Inside a robot finger, an actuator's rod closes the finger by pulling on its first segment through this part; both ends turn on 2 mm hardened pins, 16 mm apart while it pulls. The pull is 100 N, and 135 N when the actuator stalls. A spring in the finger opens it again, so the part never has to push. If the finger is knocked shut while the rod stands still, the pins must be free to approach each other by 10 mm. The part works in a fork 2.2 mm wide, which is open for 12.6 mm beyond the rod's pin. A thousand are needed each year.

Free travel in one direction and a firm pull in the other call for a slot. The segment's end has a round eye, reamed to 2.05 mm. The rod's pin runs in a slot 12.05 mm long, which is 10 mm of travel plus the pin, and it pulls at the slot's far end.

The link is 2 mm thick, for 0.2 mm of play in the fork, and 4.6 mm wide with round ends. Beside the slot stand two rails of 1.175 mm. At stall they carry 135 / (2 x 1.175 x 2) = 29 MPa, and the pin presses the slot's end with about 34 MPa. When the finger folds, the link reaches 12.3 mm past the pin, just inside the fork's 12.6 mm.

It is laser cut from 304 sheet, which needs no coating that could wear off in the eyes. The slot has 0.25 mm of play and can stay as cut. Only the eye is drilled and reamed.

The part in FreeCAD (millimetres):

```python
"""Push link. The rod pulls at the end of its slot, and runs 0.2 past open. A finger that is pushed shut slides it into the rod's fork, against the spring alone"""

import FreeCAD as App
import Part
from FreeCAD import Vector

PIN = 2
LINK_T = 2
PUSH_LINK = 16
GIVE = {"slot": 10, "play": 0.25, "width": 4.6}    # free travel, the pin's play across the slot, and the link's width


def slot(x, length, width):
    """A round-ended plate, centred at x; length is between the centres of its ends."""
    r = width / 2
    x0, x1 = x - length / 2, x + length / 2
    outline = Part.Wire([
        Part.LineSegment(Vector(x0, -r, 0), Vector(x1, -r, 0)).toShape(),
        Part.Arc(Vector(x1, -r, 0), Vector(x1 + r, 0, 0), Vector(x1, r, 0)).toShape(),
        Part.LineSegment(Vector(x1, r, 0), Vector(x0, r, 0)).toShape(),
        Part.Arc(Vector(x0, r, 0), Vector(x0 - r, 0, 0), Vector(x0, -r, 0)).toShape(),
    ])
    return Part.Face(outline).extrude(Vector(0, 0, LINK_T))


def link_eye(x=0.0, give=0.0):
    """Its pin bears at x when the link pulls, and is free by give the other way."""
    return Part.makeCylinder((PIN + 0.05 + give) / 2, LINK_T, Vector(x - give / 2, 0, 0))


link = slot(PUSH_LINK / 2, PUSH_LINK, GIVE["width"])
rod_slot = slot(PUSH_LINK - GIVE["slot"] / 2, GIVE["slot"] + 0.05 - GIVE["play"], PIN + GIVE["play"])

result = link.cut(rod_slot).cut(link_eye())
Part.show(result)
```
